Under each finger of a gripper, a pin carries the roller that a cam pushes to and fro. Taking the finger's underside as datum, the finger has a blind seat of 3.00 mm diameter, 3.2 mm deep; the roller, 5 mm outside with a 3.05 mm bore and 6.9 mm long, must turn freely below it and must not fall off; the cam lies 4.2 to 6.7 mm below, its track is 5.1 mm wide and open from above for assembly, and the housing's floor is 8.1 mm below. With a jammed finger the cam pushes with 84 N at 5.45 mm below the datum, and the yearly need is 4,500.

The pin is a cantilever. At the finger's underside, 84 × 5.45 = 458 N mm bends the 3.01 mm shank to about 170 MPa, far below what C45 hardened to 50 HRC can take. The hard surface also serves as the roller's journal.

One ground diameter does both jobs: it is 0.010 mm tight in the seat and leaves 0.04 mm of play in the roller, or 0.03 mm once the journal carries 0.005 mm of nickel. A 0.3 mm chamfer starts it in the seat.

A head 4.4 mm across keeps the roller on without a clip, and is narrower than roller and track. The shank gives the roller 0.2 mm of end play. The head is 0.8 mm thick and ends 0.2 mm above the floor; its 0.5 mm chamfer finds the track during assembly.

The pin is turned from both ends, hardened, ground and nickel plated against rust, with the pressed part masked to keep its size.

The model, in CadQuery:

```python
"""Follower pin. Its origin lies in the finger's underside."""

import cadquery as cq

LEAD_IN = 0.3
PRESS = 0.01  # goes onto a pressed pin; pin and bore are ground within 0.002, and the pin's pressed part is masked from the nickel
PIN_ROLLER_H = 6.9
PIN_ROLLER_GAP = 0.1
PIN_D = 3
FOLLOWER_GRIP = 3.2
PIN_HEAD_D, PIN_HEAD_H, PIN_HEAD_LEAD = 4.4, 0.8, 0.5  # the head keeps the roller on, and leads it into its track
FOLLOWER_L = PIN_ROLLER_H + 2 * PIN_ROLLER_GAP  # of a follower pin, from the finger to the head


shank, tip = (PIN_D + PRESS) / 2, -FOLLOWER_L - PIN_HEAD_H
pin = (
    cq.Workplane("XY", origin=(0, 0, tip))
    .circle(PIN_HEAD_D / 2)
    .extrude(PIN_HEAD_H)
    .faces("<Z")
    .edges()
    .chamfer(PIN_HEAD_LEAD)
    .faces(">Z")
    .workplane()
    .circle(shank)
    .extrude(FOLLOWER_L + FOLLOWER_GRIP)
    .faces(">Z")
    .edges()
    .chamfer(LEAD_IN)
)

result = pin
```
